The bladed rotor of a small turbo pump runs at 51,000 rpm, anticlockwise seen from above, in vacuum, up to 80 °C. Datum: big end of its seat on the shaft; z up, mm.

- Shaft: taper 1:10, 14.05 across at z 0, ending at z 13; then M10 up to z 30, for a nut on a washer 23 across. A sleeve stops the rotor at z 0.
- Four fixed blade rings go in sideways as halves: undersides at z 18, 29, 40 and 51, each up to 4 high, 56 inside. The bore round them is 104. Keep 1 clear above and below.
- Two grooved sleeves work on a spinning drum with gaps of 0.3: one of 84.6 bore from z -35 to 5, one 77.4 outside from z -34 to -2.
- Ends: floor at z -41, screen at z 67.
- It must come off whole for new bearings, and be balanced on the built spindle in two planes.
- 30 a year.

It is one piece, so nothing can shift at speed and it comes off whole. 7075-T6 is strong for its weight: the blade roots see 66 MPa, and the drum 2,810 x 216² = 131 MPa, against a yield near 500. The drum also grows by about 0.08 in radius, which the 0.3 gap allows.

Drum and taper are turned in one chucking; a five-axis mill then cuts the blades row by row.

Five rows, 5 high at a pitch of 11, stand below, between and above the fixed rings. Each has 28 blades, 0.8 thick, from 62 to 102 across. The top row stands at 40° and is open to incoming gas, the next at 32°. The last three, at 25°, overlap at mid-blade and hold the gas back.

The drum is 84 across with a 3 mm wall. A recess of 36 in the hub takes nut and socket. Its floor has four M5 threads for a puller; eight M3 threads in the top rim form the second balancing plane.

The model, in build123d:

```python
"""Turbo rotor. One piece, which comes off the shaft whole when the bearings are changed. With its stators it compresses nitrogen 2e9 times, water 3e7 times.

z runs up from the pump's inlet face; the brief's datum, the big end of the seat, lies at z = -97 here.
"""

import math
from build123d import *

SIDES = (-1, 1)
STAND, HANG = (Align.CENTER, Align.CENTER, Align.MIN), (Align.CENTER, Align.CENTER, Align.MAX)
PITCH = {3: 0.5, 4: 0.7, 5: 0.8, 6: 1, 8: 1.25, 10: 1.5, 16: 2}
STAGE, ROW_H, ROW_GAP, STAGES = 11, 5, 1, 5
STACK_TOP = -35
ROTOR_TOP = STACK_TOP - ROW_GAP
DRUM_TOP = ROTOR_TOP - STAGES * STAGE
BLADES = 28
BLADE_ROOT = 31
BLADE_TIP = 51
BLADE_T = 0.8
HUB_D = 54
ROW_ANGLES = (40, 32, 25, 25, 25)  # open at the inlet; the three compression rows overlap
HUB_RECESS, PULLER_CIRCLE, PULLER_THREAD = 36, 29, (5, 8)  # room for the rotor's nut; a puller screws into its floor
TRIM_CIRCLE, TRIM_HOLES, TRIM_THREAD = 46, 8, (3, 6)  # these and the puller's holes are the two planes in which the built pump is balanced
DRUM_D, DRUM_WALL, DRUM_WEB, DRUM_H = 84, 3, 6, 42
TAPER_D = 14
TAPER_L = 14
TAPER = 0.1
TAPER_Z, TAPER_TIP = DRUM_TOP - DRUM_WEB, TAPER_D - TAPER * TAPER_L
HUB_FLOOR = TAPER_Z + TAPER_L


def half_section(*points):
    """The sketch of a turned piece, from (radius, z) points."""
    with BuildSketch(Plane.XZ) as sketch:
        Polygon(*points, align=None)
    return sketch.sketch


def rod(d, low, high, mode=Mode.ADD):
    with Locations((0, 0, low)):
        Cylinder(d / 2, high - low, align=STAND, mode=mode)


def bore(d, depth):
    """A blind hole from each current place along its -z."""
    Cylinder(d / 2, depth, align=HANG, mode=Mode.SUBTRACT)


def tapped(d, depth, pitch=None):
    """A blind thread, with the core hole running on below it."""
    pitch = pitch or PITCH[d]
    bore(d, depth)
    bore(round(d - pitch, 1), depth + 2 * pitch)


def blade(root, tip, high, angle, thickness):
    """One flat blade along x, at an angle to the plane of its row."""
    slope = math.tan(math.radians(angle))
    lean, half, land = high / 2 / slope, thickness / 2 / math.sin(math.radians(angle)), 0.5
    upper = [(lean + half - land, high / 2 - land * slope), (lean + half - land, high / 2), (lean - half, high / 2)]
    with BuildPart() as vane:
        with BuildSketch(Plane.YZ.offset(root)):
            Polygon(*[(way * y, way * z) for way in SIDES for y, z in upper], align=None)
        extrude(amount=tip - root)
    return vane.part


ROW_TOPS = [ROTOR_TOP - k * STAGE for k in range(STAGES)]


def rotor_blank(row_d):
    """Hub, drag drum and five plain rows of this diameter."""
    with BuildPart() as blank:
        rod(HUB_D, DRUM_TOP, ROTOR_TOP)
        for top in ROW_TOPS:
            rod(row_d, top - ROW_H, top)
        rod(DRUM_D, DRUM_TOP - DRUM_H, DRUM_TOP)
        rod(DRUM_D - 2 * DRUM_WALL, DRUM_TOP - DRUM_H, TAPER_Z, Mode.SUBTRACT)
        rod(HUB_RECESS, HUB_FLOOR, ROTOR_TOP, Mode.SUBTRACT)
        revolve(half_section((0, TAPER_Z), (TAPER_D / 2, TAPER_Z), (TAPER_TIP / 2, HUB_FLOOR), (0, HUB_FLOOR)), Axis.Z, mode=Mode.SUBTRACT)
    return blank.part


with BuildPart() as rotor:
    add(rotor_blank(2 * BLADE_ROOT))
    with Locations((0, 0, HUB_FLOOR)), PolarLocations(PULLER_CIRCLE / 2, 4):
        tapped(*PULLER_THREAD)
    with Locations((0, 0, ROTOR_TOP)), PolarLocations(TRIM_CIRCLE / 2, TRIM_HOLES):
        tapped(*TRIM_THREAD)
    for top, angle in zip(ROW_TOPS, ROW_ANGLES):
        with BuildPart(mode=Mode.PRIVATE) as vane:
            add(blade(BLADE_ROOT - 1, BLADE_TIP + 1, ROW_H, angle, BLADE_T))
            Cylinder(BLADE_TIP, STAGE, mode=Mode.INTERSECT)
        with Locations((0, 0, top - ROW_H / 2)), PolarLocations(0, BLADES):
            add(vane.part)

result = rotor.part
```
